The hand of a robot arm turns by 185 degrees on a hollow plastic shaft. A servo with 270 degrees of travel drives it through a small gear pair, and you design the gear on the shaft.

Its partner has 13 teeth, module 1.25, 20 degree pressure angle, profile shift +0.15, and is printed nylon. The centre distance is 19.375 mm. The partner's teeth are 10 mm long and start level with the retaining ring described next.

On the shaft, the gear fits between that retaining ring and a ball bearing, 11 mm apart. It may touch only the bearing's inner ring, which is 19.9 mm across. The shaft is 13 mm in diameter with a flat 5.5 mm from its axis, and the gear slides on from the end.

With the servo stalled, the gear passes 1.25 N m. It should run quietly, with grease, indoors. Annual need: ten.

The centre distance settles the teeth: 2 x 19.375 / 1.25 = 31, less 13 leaves 18. The servo then turns 185 x 18/13 = 256 degrees, inside its 270. A profile shift of -0.15 matches the partner's +0.15 and keeps the centres.

Stalled, the tooth carries 1.25 / 0.01125 = 111 N. Over a 10 mm face that is about 40 MPa, still below the 48 MPa or so at which printed PA12 fails, so the teeth bear the odd stall. Nylon also runs quietly. I print it with the axis upright, so that all teeth come out alike, and thin each tooth by 0.15 mm for play.

An 18.9 mm hub runs on 1 mm past the teeth and fills the 11 mm gap. It meets the bearing's inner ring and stays off the outer one. The D-bore, 13.06 mm with its flat at 5.54 mm, is broached after printing, because a loose flat would add to the hand's wobble. Under the tooth roots 2.9 mm of wall remain.

The hub also runs through the teeth, so it stays just inside their roots, which are 19 mm across. The partner's tips, 9.56 mm from its axis, then clear the roots by 0.31 mm. A 19.5 mm hub would fill the roots and leave only 0.06 mm. Printed nylon doesn't hold that, so the gears would rub or jam.

The part in build123d (millimetres):

```python
"""Wrist wheel."""

import math
from build123d import *

SERVO_AXIS = 10.1
BACKLASH = 0.3
WRIST_MODULE, WRIST_PINION_TEETH, WRIST_WHEEL_TEETH, WRIST_SHIFT, WRIST_FACE = 1.25, 13, 18, 0.15, 10
WRIST_GEAR_X = 246
WRIST_BEARINGS = (257, 288.5)
WRIST_SERVO_Z = -math.sqrt((WRIST_MODULE * (WRIST_PINION_TEETH + WRIST_WHEEL_TEETH) / 2) ** 2 - SERVO_AXIS**2)
WRIST_SEAT_D = 13
WRIST_FLAT = 5.5
X, Y, Z = Vector(1, 0, 0), Vector(0, 1, 0), Vector(0, 0, 1)
CUT = Mode.SUBTRACT
UP = (Align.CENTER, Align.CENTER, Align.MIN)


def at(x, y, z, way=Z, flat=None):
    """A place whose z points along way; a screw set there has its head on that side."""
    return Plane((x, y, z), x_dir=flat or (Y if abs(way.X) > 0.9 else X - way * way.X), z_dir=way).location


def polar(r, angle):
    return r * math.cos(math.radians(angle)), r * math.sin(math.radians(angle))


WRIST_MESH = math.degrees(math.atan2(WRIST_SERVO_Z, SERVO_AXIS))


def boss(d, length, *places):
    with Locations(*places):
        Cylinder(d / 2, length, align=UP)


def upward(sketch, z, mode=Mode.ADD):
    extrude(Plane.XY.offset(z[0]) * sketch, z[1] - z[0], dir=Z, mode=mode)


def d_section(d, flat):
    with BuildSketch() as sketch:
        Circle(d / 2)
        with Locations((flat + d / 2, 0)):
            Rectangle(d, d, mode=CUT)
    return sketch.sketch


def involute(teeth, module, shift, root, tip, play, turn=0):
    """A 20 degree spur outline with a tooth at the angle turn; play thins each tooth."""
    pitch, pressure = teeth * module / 2, math.radians(20)
    base = pitch * math.cos(pressure)
    unwound = lambda r: math.tan(math.acos(base / r)) - math.acos(base / r)
    half = lambda r: math.degrees((module * (math.pi / 2 + 2 * shift * math.tan(pressure)) - play) / (2 * pitch) + unwound(pitch) - unwound(max(r, base)))
    radii = [root + (tip - root) * k / 5 for k in range(6)]
    with BuildSketch() as sketch:
        with BuildLine():
            for middle in (turn + 360 * k / teeth for k in range(teeth)):
                Spline(*[polar(r, middle - half(r)) for r in radii])
                Line(polar(tip, middle - half(tip)), polar(tip, middle + half(tip)))
                Spline(*[polar(r, middle + half(r)) for r in reversed(radii)])
                Line(polar(root, middle + half(root)), polar(root, middle + 360 / teeth - half(root)))
        make_face()
    return sketch.sketch


def spur(teeth, module, shift, play, turn=0):
    return involute(teeth, module, shift, module * (teeth / 2 - 1.25 + shift), module * (teeth / 2 + 1 + shift), play, turn)


WRIST_WHEEL_BORE = (WRIST_SEAT_D + 0.06, WRIST_FLAT + 0.04)

with BuildPart() as wheel:
    upward(spur(WRIST_WHEEL_TEETH, WRIST_MODULE, -WRIST_SHIFT, BACKLASH / 2, WRIST_MESH + 180 / WRIST_WHEEL_TEETH), (0, WRIST_FACE))
    boss(18.9, WRIST_BEARINGS[0] - WRIST_GEAR_X, at(0, 0, 0))  # inside the tooth roots, clear of the partner's tips
    upward(d_section(*WRIST_WHEEL_BORE), (0, WRIST_FACE + 2), CUT)

result = wheel.part
```
